The base closes the underside of a wind-up floor toy and ties its spring motor to its torso. Datum: floor z = 0, winding axis x = y = 0, front toward −y; millimetres.

- Motor: flange 2 thick, underside at z 16.6, with 2.9 holes at (±16.4, −10) and (±16.4, 22), and 2.15 holes at (±16.4, 6).
- Steered fork: turns about (0, −18). Keep its 21 disc, underside at z 14.5, from dropping. Below the disc it sweeps a 17 circle down to the floor.
- Torso: underside at z 19.5, floor 2 thick, opening 44.6 × 64.8. Its screws run fore and aft at x ±18.2, z 30.3, through a 1.7 gap centred on y −20. Its rear floor must not lift.
- Stay 5 above the floor, and within x ±25 beside the rear wheels. These are 44 in diameter, on an axle at y 13.5, z 22.
- Load: 100 N downward from the torso, on the winding axis.
- Indoor use; 100,000 a year.

The base hangs from the motor, so 100 N from the torso pulls on its fixings: 100 × 22 / 32 / 2 = 34 N at each front screw. Four 5.4 mm bosses take thread-forming screws, and two 2 mm dowels set the position first.

It is an ABS moulding with 1.8 mm walls, drawn downward. The main box is 46.2 × 64 mm and 5.5 mm off the floor. A wider, shallower step fills the front, ahead of the wheels.

A collar rises to z 14.3, 0.2 mm under the fork's disc. Its bore is about 17.8 mm at the top, so the cheeks pass and the 21 mm disc can't.

Two tall lugs stand in the 1.7 mm gaps of the torso's screw joints, so the same screws hold the base. Their holes need side cores. At the back, a 20 mm wide tongue lies over the torso's floor and saves two more screws.

CAD program (FreeCAD, mm):

```python
"""Base."""

import math

import FreeCAD as App
import Part
from FreeCAD import Vector

WALL = 2
RIB = 1.2
DRAFT = 0.6
SLOPE = math.tan(math.radians(DRAFT))
PLAY = 0.2  # running clearance of moulded pieces
LEAD = 0.3  # lead-in of holes and pegs
PILOT = 2.1
SCREW_HOLE = 2.9
BOSS_D = 5.4
SKIRT_Z = 19.5
LOW_SCREW = (18.2, 30.3)
JOINT_Y = -20
LUG_T = 1.7
FORK_Y = -18
FORK_R = 10.5
FORK_Z = (14.5, 16.1)
BOX_W, BOX_D, BOX_Z, STEP_W, STEP_Y, STEP_Z = 46.2, 64, 5.5, 69, (-39, -10.5), 15
BASE_R, BASE_WALL = 2.5, 1.8
MOUNT_X = 16.4
MOUNT_Y = (-10, 22)
DOWEL_Y = 6
MOUNT_T = 2
MOUNTS, DOWELS = ([(s * MOUNT_X, y) for y in rows for s in (1, -1)] for rows in (MOUNT_Y, [DOWEL_Y]))
TONGUE_W, TONGUE_Z = 20, SKIRT_Z + WALL + 0.4  # lies on the rear half's floor
BOTTOM_Z = 16.6
PEG_D = 2


def outline(width, depth, at, z, corner=0):
    """A rectangle centred on a point at height z, with rounded corners if asked."""
    x, y = at
    a, b = width / 2 - corner, depth / 2 - corner
    points = [Vector(x + a, y + b, z), Vector(x - a, y + b, z), Vector(x - a, y - b, z), Vector(x + a, y - b, z)]
    if not corner:
        return Part.makePolygon(points + points[:1])
    arcs = [Part.makeCircle(corner, p, Vector(0, 0, 1), 90 * i, 90 * (i + 1)) for i, p in enumerate(points)]
    edges = []
    for arc, following in zip(arcs, arcs[1:] + arcs[:1]):
        edges += [arc, Part.makeLine(arc.valueAt(arc.LastParameter), following.valueAt(following.FirstParameter))]
    return Part.Wire(edges)


def block(width, depth, at, z0, z1, corner=0):
    """A rectangular block from z0, drafted thinner toward z1."""
    inset = SLOPE * abs(z1 - z0)
    start = outline(width, depth, at, z0, corner)
    end = outline(width - 2 * inset, depth - 2 * inset, at, z1, corner - inset if corner else 0)
    return Part.makeLoft([start, end], True, True)


def post(at, d, z0, z1, grow=-1):
    """An upright round of diameter d at z0, drafted toward z1: thinner (-1), thicker (1), twice as much (2) or not at all (0)."""
    start, way, length = Vector(*at, z0), Vector(0, 0, z1 - z0), abs(z1 - z0)
    if not grow:
        return Part.makeCylinder(d / 2, length, start, way)
    return Part.makeCone(d / 2, d / 2 + grow * SLOPE * length, length, start, way)


def peg(x, z, d, y0, y1, grow=-1):
    """The same, lying fore and aft."""
    start, way, length = Vector(x, y0, z), Vector(0, y1 - y0, 0), abs(y1 - y0)
    if not grow:
        return Part.makeCylinder(d / 2, length, start, way)
    return Part.makeCone(d / 2, d / 2 + grow * SLOPE * length, length, start, way)


def pilot(mouth, floor, d=PILOT):
    """A drafted blind hole with a lead-in, between two points."""
    way = floor - mouth
    depth = way.Length
    hole = Part.makeCone(d / 2, d / 2 - SLOPE * depth, depth, mouth, way)
    return hole.fuse(Part.makeCone(d / 2 + LEAD, d / 2 - LEAD, 2 * LEAD, mouth, way))


def spigot(at, d, z0, z1, grow=-1):
    """An upright peg with a chamfered tip at z1."""
    pin = post(at, d, z0, z1, grow)
    return pin.makeChamfer(LEAD, [e for e in pin.Edges if abs(e.CenterOfMass.z - z1) < 0.001])


def base_form(inset):
    trays = []
    for width, (y0, y1), z, corner in ((BOX_W, (-BOX_D / 2, BOX_D / 2), BOX_Z, 3.5), (STEP_W, STEP_Y, STEP_Z, 5)):
        bottom = z + inset
        tray = block(width - 2 * inset, y1 - y0 - 2 * inset, (0, (y0 + y1) / 2), SKIRT_Z, bottom, corner - inset)
        edges = [e for e in tray.Edges if abs(e.CenterOfMass.z - bottom) < 0.001]
        trays.append(tray.makeFillet(BASE_R - inset, edges))
    return trays[0].fuse(trays[1]).removeSplitter()


def fork_well():
    return post((0, FORK_Y), 2 * FORK_R - 3, BOX_Z, FORK_Z[0] - PLAY)


def base_cores():
    return [peg(s * LOW_SCREW[0], LOW_SCREW[1], SCREW_HOLE, JOINT_Y - 2, JOINT_Y + 2, 0) for s in (-1, 1)]


x, z = LOW_SCREW
floor = BOX_Z + BASE_WALL - 0.5
base = base_form(0).cut(base_form(BASE_WALL))
base = base.fuse(post((0, FORK_Y), 2 * FORK_R, floor, FORK_Z[0] - PLAY)).removeSplitter()  # collar that keeps the fork in
base = base.cut(fork_well())

# lugs for the lower shell screws
lug_depth = LUG_T + 2 * SLOPE * (z - 3.5 - floor)
base = base.fuse([block(7.8, lug_depth, (s * x, JOINT_Y), floor, z + 3.7) for s in (-1, 1)]).removeSplitter()
base = base.cut(base_cores())

# a wall that stands in the torso's floor and shuts the seam
wall = block(BOX_W - 4 * BASE_WALL, RIB, (0, (RIB - BOX_D) / 2 + PLAY), STEP_Z + BASE_WALL / 2, TONGUE_Z)
base = base.fuse(wall).removeSplitter()

y = BOX_D / 2
profile = [
    (y - BASE_WALL, SKIRT_Z),
    (y, SKIRT_Z),
    (y, TONGUE_Z),
    (y + 4, TONGUE_Z),
    (y + 4, TONGUE_Z + 1.6),
    (y - BASE_WALL + 0.1, TONGUE_Z + 1.6),
]
points = [Vector(-TONGUE_W / 2, *p) for p in profile]
tongue = Part.Face(Part.makePolygon(points + points[:1])).extrude(Vector(TONGUE_W, 0, 0))
base = base.fuse(tongue).removeSplitter()

base = base.fuse([post(at, BOSS_D, BOTTOM_Z, floor, 1) for at in MOUNTS]).removeSplitter()
base = base.cut([pilot(Vector(*at, BOTTOM_Z), Vector(*at, floor + 0.5)) for at in MOUNTS])
base = base.fuse([post(at, PEG_D + 1.2, BOTTOM_Z, floor, 1) for at in DOWELS])
base = base.fuse([spigot(at, PEG_D, BOTTOM_Z, BOTTOM_Z + MOUNT_T + 1) for at in DOWELS])

result = base.removeSplitter()
Part.show(result)
```
